A thin steel gear cup is bolted to an output flange through its boss, and this part goes under the screw heads, inside the cup. It spreads their force and centres the cup on the flange.

Take the boss's inner face as datum. The boss is 3 mm thick and 32 mm across. Outside it the floor is only 0.35 mm thick and flexes, so nothing may press there. Boss and flange both have a 14 H7 bore, and a neighbour's spigot comes up that bore to 10 mm below the datum.

Eight M5 screws on a 24 mm circle, with 8.5 mm heads, pull about 10 kN each. Four 3 mm dowels on an 18.6 mm circle, each midway between two screws, end 0.1 mm below the datum and must not work out. A 9.8 mm washer has to pass through the middle. Above, a rotating hub starts at 10.4 mm, and the screw heads are 5 mm high. Greased. 5,000 a year.

Under each head 10 kN presses on a ring from 5.5 to 8.5 mm, which is about 300 MPa. I therefore take C45, turned and drilled, then hardened, with spigot and both faces ground.

The plate is 33 mm across and 3 thick. With the heads on top it ends at 8 mm, 2.4 mm short of the hub. Its lower edge is rounded to 1 mm, so the flat ends at 31 mm, inside the boss, and no edge touches the flexing floor.

The spigot is 13.99 mm, for 0.01 to 0.028 mm of play over the H7 range, and 6 mm long: 3 in the boss and 3 in the flange. That stays clear of the neighbour's spigot. A 10 mm bore lets the washer through and leaves about 2 mm of wall. There are holes only for the screws, so the closed face shuts the dowels in.

CAD program (CadQuery, mm):

```python
"""Clamp plate. Spreads the screws' force over the boss; its spigot centres the cup on the output ring. Origin: the clamping face."""

import cadquery as cq

EDGE = 0.5  # chamfer of the spigot's tip and of the bore's upper edge
LEAD = 0.3  # chamfer of the rim's upper edge
FIT = 0.01  # play of a pilot in its seat, on the diameter
M5 = (5, 0.8, 5.5, 8.5, 5, 4)
OUTPUT_BORE_D = 14  # H7
CUP_SCREW_PCD = 24
CUP_SCREWS = 8
CUP_SCREW_ANGLE = 22.5
CLAMP_D = 33
CLAMP_T = 3
CLAMP_EDGE_R = 1  # keeps the edge off the flexing diaphragm
CLAMP_SPIGOT_L = 6
CLAMP_BORE_D = 10

bore, spigot, rim = CLAMP_BORE_D / 2, (OUTPUT_BORE_D - FIT) / 2, CLAMP_D / 2

plate = (
    cq.Workplane("XZ")
    .moveTo(bore, -CLAMP_SPIGOT_L)
    .lineTo(spigot - EDGE, -CLAMP_SPIGOT_L)
    .lineTo(spigot, EDGE - CLAMP_SPIGOT_L)
    .lineTo(spigot, 0)
    .lineTo(rim - CLAMP_EDGE_R, 0)
    .tangentArcPoint((rim, CLAMP_EDGE_R), relative=False)
    .lineTo(rim, CLAMP_T - LEAD)
    .lineTo(rim - LEAD, CLAMP_T)
    .lineTo(bore + EDGE, CLAMP_T)
    .lineTo(bore, CLAMP_T - EDGE)
    .close()
    .revolve(360, (0, 0, 0), (0, 1, 0))
)

plate = (
    plate.copyWorkplane(cq.Workplane("XY", origin=(0, 0, CLAMP_T)))
    .polarArray(CUP_SCREW_PCD / 2, CUP_SCREW_ANGLE, 360, CUP_SCREWS)
    .hole(M5[2])
)

result = plate
```
